Design the mount that carries a customer's action camera, up to 160 g, on the nose of a quadcopter.

It stands on a flat plate, 2.5 mm thick. Four M3 screws pass through into threads below; they sit at x ±13.2 mm and y 0 and 16.3 mm, with y aft and the datum on the plate's top. The plate's holes are countersunk to 5.6 mm. The plate is 33.8 mm wide and runs from y -6 to 24, with a notch in the middle of each end.

The camera has the common two-finger hinge: fingers for 3.2 mm gaps, 3.2 mm apart, with round ends of 8 mm radius, on a crosswise M5 bolt with an 8 mm nut. Its fingers must be able to lean back 45 degrees.

In a drop the camera pulls at the bolt with 160 N in any direction; the hinge slips before it passes on more. Outdoors, dry. 3,000 a year.

The mount should yield in a crash and save the camera, so I mould it in TPU. Three prongs make the two 3.2 mm gaps: a 3.2 mm one in the middle and 4.8 mm ones outside, where there is room for more material. The bolt sits 11 mm above the plate, just behind the front screws. A 160 N pull up and aft lifts the front pair with 160 x √(15.1² + 11²) / 16.3 = 183 N.

The slots' rear walls lean back at 45 degrees to clear the fingers. Behind them a ramp runs down to the foot and braces the prongs. A solid one would be about 9 mm thick beside a 2.5 mm foot, so it would cool slowly, sink and hold voids. Two pockets core it from below, 3.2 mm wide and in line with the slots, and leave 3 mm of wall to the slots, the slope and the rear edge; the prongs run on behind as ribs. The thickest spots left, at the roots of the outer prongs, are about 6 mm and cool in (6 / 9)² = 0.44 of the time. One side has a hexagon 2.6 mm deep that holds the nut, so one key is enough; the other has a shallow recess for the bolt's head.

The foot is 2.5 mm thick. Short cones beneath it sit in the plate's countersinks and locate it. Slides from both sides form the bolt's hole and recesses.

The part in FreeCAD (millimetres):

```python
"""Camera base. Three prongs for the standard action camera hinge: M5 bolt from the right, its nut in the hexagon on the left.
The front screws, y 0 in the brief, are at y -78.3 here; z 0 is the plate's top."""

import math
import FreeCAD as App
import Part
from FreeCAD import Vector

M3_CLEAR = 3.2
SINK_D = 5.6
POST_X = 13.2
BASE_SCREWS_Y = (-78.3, -62)
PRONG_AT, PRONG_R, PRONG_T, PRONG_GAP, PRONG_OUT, BASE_T = (-77.1, 11), 7.7, 3.2, 3.2, 9.6, 2.5    # the standard action camera hinge, M5
BASE_BLEND, FINGER_TILT = 3.2, 45           # the slots let the action camera's fingers lean back so far
BASE_EDGE = [(0, -76, 20), (9.6, -80.3), (16.3, -84.6, 0.6), (17.3, -60, 0.8), (9.6, -55.7, 0.6), (7.5, -58.3), (0, -62.6)]
POCKET_EDGE = [(1.6, -75), (4.8, -75), (4.8, -63.4), (1.6, -65.2)]    # the left pocket under the ramp, from above
POCKET_SIDE = [(-72.2, 0), (-65.1, 7.1, 1), (-56.4, 0)]               # and in side view, as (y, z)
SIDES = (1, -1)
X_AXIS = Vector(1, 0, 0)


def outline(corners, radius=0.0):
    """A face from corners (x, y) or (x, y, radius); a radius shrinks where its edges are too short for it."""
    points = [Vector(c[0], c[1], 0) for c in corners]
    count = len(points)
    ways = [(points[(i + 1) % count] - points[i]).normalize() for i in range(count)]
    turns = [math.acos(max(-1, min(1, ways[i - 1].dot(ways[i])))) for i in range(count)]
    wish = [(c[2] if len(c) > 2 else radius) * math.tan(t / 2) if t > 1e-3 else 0 for c, t in zip(corners, turns)]
    room = [min(1, (points[(i + 1) % count] - points[i]).Length / max(wish[i] + wish[(i + 1) % count], 1e-9)) for i in range(count)]
    reach = [wish[i] * min(room[i - 1], room[i]) for i in range(count)]
    edges = []
    for i in range(count):
        start, end = points[i] - ways[i - 1] * reach[i], points[i] + ways[i] * reach[i]
        if reach[i]:
            inward = (ways[i] - ways[i - 1]).normalize()
            middle = points[i] + inward * (reach[i] * math.tan(turns[i] / 4))
            edges.append(Part.Arc(start, middle, end).toShape())
        onward = points[(i + 1) % count] - ways[i] * reach[(i + 1) % count]
        if (onward - end).Length > 1e-6:
            edges.append(Part.LineSegment(end, onward).toShape())
    return Part.Face(Part.Wire(edges))


def flipped(corners):
    return [(-c[0], *c[1:]) for c in corners]


def whole(half):
    """Both halves of an outline that is symmetric about x = 0."""
    return half + flipped([c for c in half[::-1] if c[0]])


def pair(x, *ys):
    return [(side * x, y) for y in ys for side in SIDES]


def side_prism(corners, x, width):
    """An outline drawn as (y, z), extruded from x along +x."""
    place = App.Placement(Vector(x, 0, 0), App.Rotation(Vector(1, 1, 1), 120))
    return outline(corners).extrude(Vector(0, 0, width)).transformed(place.toMatrix())


(y, z), tilt = PRONG_AT, math.radians(FINGER_TILT)
back = lambda height: y + (PRONG_R + 0.5) / math.cos(tilt) + (height - z) * math.tan(tilt)

# the pockets leave 3 mm of wall to the slots, the slope and the rear edge
pocket = outline(POCKET_EDGE).extrude(Vector(0, 0, 20))
pocket = pocket.common(side_prism(POCKET_SIDE, -20, 40))
pockets = [pocket, pocket.mirror(Vector(0, 0, 0), X_AXIS)]

part = outline(whole(BASE_EDGE), 1).extrude(Vector(0, 0, 20))
flanks = whole([(0, 0), (18, 0), (18, BASE_T), (PRONG_OUT, BASE_T, BASE_BLEND), (PRONG_OUT, 20), (0, 20)])
front = App.Placement(Vector(0, -50, 0), App.Rotation(X_AXIS, 90))
part = part.common(outline(flanks).extrude(Vector(0, 0, 40)).transformed(front.toMatrix()))
ramp = [(-90, 0), (-90, z), (y, z), (y + PRONG_R * 0.57, z + PRONG_R * 0.82), (-55, BASE_T + 0.4), (-55, 0)]
part = part.common(side_prism(ramp, -20, 40))
part = part.fuse(Part.makeCylinder(PRONG_R, 2 * PRONG_OUT, Vector(-PRONG_OUT, y, z), X_AXIS)).removeSplitter()

slot = [(-90, BASE_T), (back(BASE_T), BASE_T, PRONG_R), (back(25), 25), (-90, 25)]
for side in SIDES:
    part = part.cut(side_prism(slot, side * (PRONG_T + PRONG_GAP) / 2 - PRONG_GAP / 2, PRONG_GAP))
part = part.cut(pockets)    # cored from the hidden side

part = part.cut(Part.makeCylinder(5.1 / 2, 30, Vector(-15, y, z), X_AXIS))
nut_r = 8.1 / 2 / math.cos(math.pi / 6)
nut = [(y + nut_r * math.cos(i * math.pi / 3), z + nut_r * math.sin(i * math.pi / 3)) for i in range(6)]
part = part.cut(side_prism(nut, PRONG_OUT - 2.6, 2.6))
part = part.cut(Part.makeCylinder(9.6 / 2, 0.8, Vector(-PRONG_OUT, y, z), X_AXIS))

screws = [Vector(sx, sy, 0) for sx, sy in pair(POST_X, *BASE_SCREWS_Y)]
# seats in the front plate's countersinks
part = part.fuse([Part.makeCone(SINK_D / 2 - 0.8, SINK_D / 2, 0.8, p - Vector(0, 0, 0.8)) for p in screws]).removeSplitter()
part = part.cut([Part.makeCylinder(5.9 / 2, 5, p + Vector(0, 0, BASE_T)) for p in screws])
part = part.cut([Part.makeCylinder(M3_CLEAR / 2, BASE_T + 2, p - Vector(0, 0, 1)) for p in screws])

result = part.removeSplitter()
Part.show(result)
```
